We need the shell between the end cone and the fin housing of an underwater vehicle; 40 a year. It works in sea water at 100 m (1.0 MPa outside, dry inside).

Measure from its aft seam. The skin continues the neighbours' curve: 60 mm diameter at 0, 88.7 at 42 and 113.2 at 84.

- Aft: the end cone's spigot, 49.84 mm diameter, reaches forward to 18. It carries two O-rings and has four M4 threads on a 36 mm circle, on the diagonals.
- A 26 mm bearing ends flush with that spigot. Its outer ring pushes forward with up to 150 N and must be held. The 12.7 mm propeller shaft turns inside.
- Fore: the fin housing's spigot, 95.84 mm diameter, reaches aft to 66. It also has two O-rings, and four M4 clearance holes on a 78 mm circle, on the diagonals.

No screw may show outside. Both spigots are hard anodised aluminium.

Two sealed sockets have to run true to each other, so this is a turned piece in 6061-T6, hard anodised. The outside and all bores ahead of the flange are cut in one chucking, on an allowance at the aft end; the aft socket follows in jaws cut to the cone, with the wide end inward, so that their grip draws it in.

Both sockets are 18 mm deep, 50 and 96 mm in diameter. Their mouths open by 0.8 mm in radius over 2.2 mm, so the O-rings slide in without being cut.

A 6 mm flange closes the aft socket. Its 22 mm hole clears the shaft but catches the 26 mm bearing's outer ring, so the flange also takes the thrust. Four 4.5 mm holes let screws pull the end cone in from inside. The cavity ahead is 62 to 68 mm wide, which leaves room for the key.

Four M4 threads in the shoulder at 66 mm take the fin housing's screws. The wall is thinnest there, 3.6 mm, where hoop stress is about 1.0 x 51.6 / 3.6 = 14 MPa.

The model, in OpenSCAD:

```openscad
// Tail cone. X runs forward from the propeller, and the aft seam lies at x = 66.

$fn = 96;

HULL_R = 95.25;
EDGE = 0.4;  // broken edges of seams and recesses
MOUTH = 2.2;  // length and rise of the sockets' lead-ins, for the O-rings
MOUTH_RISE = 0.8;
TAIL_START = 484;
TAIL_LENGTH = 490;
TAIL_ANGLE = 25;
CONE_SEAM = 66;
FIN_SEAM = 150;
TAIL_SPIGOT = 18;
CONE_JOINT_D = 50;
CONE_PCD = 36;
CONE_FLANGE = 6;
FIN_JOINT_D = 96;
FIN_PCD = 78;
DIAGONALS = [45, 135, 225, 315];
M4_PITCH = 0.7;
eps = 0.4;

// The tail's cubic (Myring) curve.
function tail_r(x) =
    let (s = TAIL_START - x, c = TAIL_LENGTH, slope = tan(TAIL_ANGLE))
    HULL_R - (3 * HULL_R / pow(c, 2) - slope / c) * pow(s, 2)
           + (2 * HULL_R / pow(c, 3) - slope / pow(c, 2)) * pow(s, 3);

// Points on the arc from a through m to b.
function arc(a, m, b, steps = 48) =
    let (
        u = m - a,
        v = b - a,
        centre = a + [v.y * (u * u) - u.y * (v * v), u.x * (v * v) - v.x * (u * u)]
                     / (2 * (u.x * v.y - u.y * v.x)),
        r = norm(a - centre),
        start = atan2(a.y - centre.y, a.x - centre.x),
        end = atan2(b.y - centre.y, b.x - centre.x)
    )
    [for (i = [0:steps])
        let (t = start + (end - start) * i / steps)
        centre + r * [cos(t), sin(t)]];

// One arc of the tail, with both edges broken.
function tail_skin(aft, fore) =
    let (a = aft + EDGE, b = fore - EDGE, mid = (aft + fore) / 2)
    concat(
        [[aft, tail_r(a) - EDGE]],
        arc([a, tail_r(a)], [mid, tail_r(mid)], [b, tail_r(b)]),
        [[fore, tail_r(b) - EDGE]]
    );

// Revolves an outline of [x, r] points about X.
module turn(outline) {
    rotate([0, 90, 0])
        rotate_extrude($fn = 288)
            polygon([for (p = outline) [p.y, p.x]]);
}

// Places a hole on a pitch circle, going aft from x.
module on_pcd(x, angle, pcd) {
    rotate([angle, 0, 0])
        translate([x, pcd / 2, 0])
            rotate([0, -90, 0])
                children();
}

// A drilled hole along +Z, with the drill's point.
module hole(d, depth) {
    rotate_extrude()
        polygon([[0, -eps], [d / 2, -eps], [d / 2, depth], [0, depth + d / 2 / tan(59)]]);
}

// A thread for a screw that goes in by grip.
module tapped(size, grip, pitch) {
    hole(size - pitch, round((grip + 3.1 * pitch) * 10) / 10);
    translate([0, 0, -eps])
        cylinder(d = size, h = grip + 1.5 * pitch + eps);
}

CONE_END = CONE_SEAM + TAIL_SPIGOT;
FIN_JOINT_END = FIN_SEAM - TAIL_SPIGOT;
TAIL_CONE_OUTSIDE = tail_skin(CONE_SEAM, FIN_SEAM);
TAIL_CONE_INSIDE = [
    // fin joint's socket
    [FIN_SEAM, FIN_JOINT_D / 2 + MOUTH_RISE],
    [FIN_SEAM - MOUTH, FIN_JOINT_D / 2],
    [FIN_JOINT_END, FIN_JOINT_D / 2],
    // bore and flange
    [FIN_JOINT_END, 34],
    [98, 34],
    [CONE_END + CONE_FLANGE, 31],
    [CONE_END + CONE_FLANGE, 11],
    [CONE_END, 11],
    // cone joint's socket
    [CONE_END, CONE_JOINT_D / 2],
    [CONE_SEAM + MOUTH, CONE_JOINT_D / 2],
    [CONE_SEAM, CONE_JOINT_D / 2 + MOUTH_RISE]
];

difference() {
    turn(concat(TAIL_CONE_OUTSIDE, TAIL_CONE_INSIDE));

    for (a = DIAGONALS) {
        on_pcd(CONE_END + CONE_FLANGE, a, CONE_PCD)
            hole(4.5, 7);
        on_pcd(FIN_JOINT_END, a, FIN_PCD)
            tapped(4, 6.3, M4_PITCH);
    }
}
```
